When the grapple of a felling head closes, it presses the bunch up against the lower edge of its frame. The front frame plate is only 12 mm thick, so its edge would bite into the stems. A spur on each side of the mouth widens this bearing forward. It joins the plate's front face, flush with the lower edge, which is straight from 170 to 326 mm either side of the middle. The stems run forward, square to the plate.

Assume 6 kN on one spur, acting 60 mm in front of the plate, with knocks from stones and stumps. Eighty pieces cover a year.

The spur is a flat shelf. Laser-cut S355, 10 mm thick, welds directly to the frame once its root is bevelled. Its root is 150 mm long, which just fits on the straight part of the edge.

The load bends it about the root: 6 kN × 60 mm / (150 × 10²/6) = 144 MPa over the whole root, and twice that if only its outer half carries, still below the 355 MPa yield. Halving the thickness would bring four times the stress and bend it.

The weld must carry as much. The bunch pushes the spur up, so the root is pulled open at the underside, where spur and plate lie flush and leave no corner for a fillet. A fillet on top alone, with a throat of 7 mm, would see 6 kN × 60 mm / (150 × 7²/6) = 294 MPa, and 588 MPa on the outer half: it would tear. So the root has a 4 mm bevel at 45° along both faces, with both grooves welded full and the lower one flush. The 2 mm left between them raises the stress by less than 1%, and with both faces alike the piece still fits either side.

It reaches forward 81 mm at one end and about 25 mm at the other, with the long end outward. The free corners are rounded to 8 and 10 mm, so that they do not dig into bark. The outline has no hand: turned over, the same piece serves the other side.

The model, in CadQuery:

```python
"""Stem spur."""

import cadquery as cq

LIP_T = 10
SPUR_HALF = 75
SPUR_REACH = 75
SPUR_BEVEL = 4  # weld grooves at 45° along both faces of the root

result = (
    cq.Workplane("XY")
    .polyline([(-SPUR_HALF, 0), (SPUR_HALF, 0), (SPUR_HALF, SPUR_REACH + 10), (-SPUR_HALF, 25)])
    .close()
    .extrude(LIP_T)
    .edges("|Z and >Y")
    .fillet(8)
    .edges("|Z")
    .edges("<X")
    .edges(">Y")
    .fillet(10)
    .edges("|X")  # only the root's edges run along x
    .chamfer(SPUR_BEVEL)
)
```
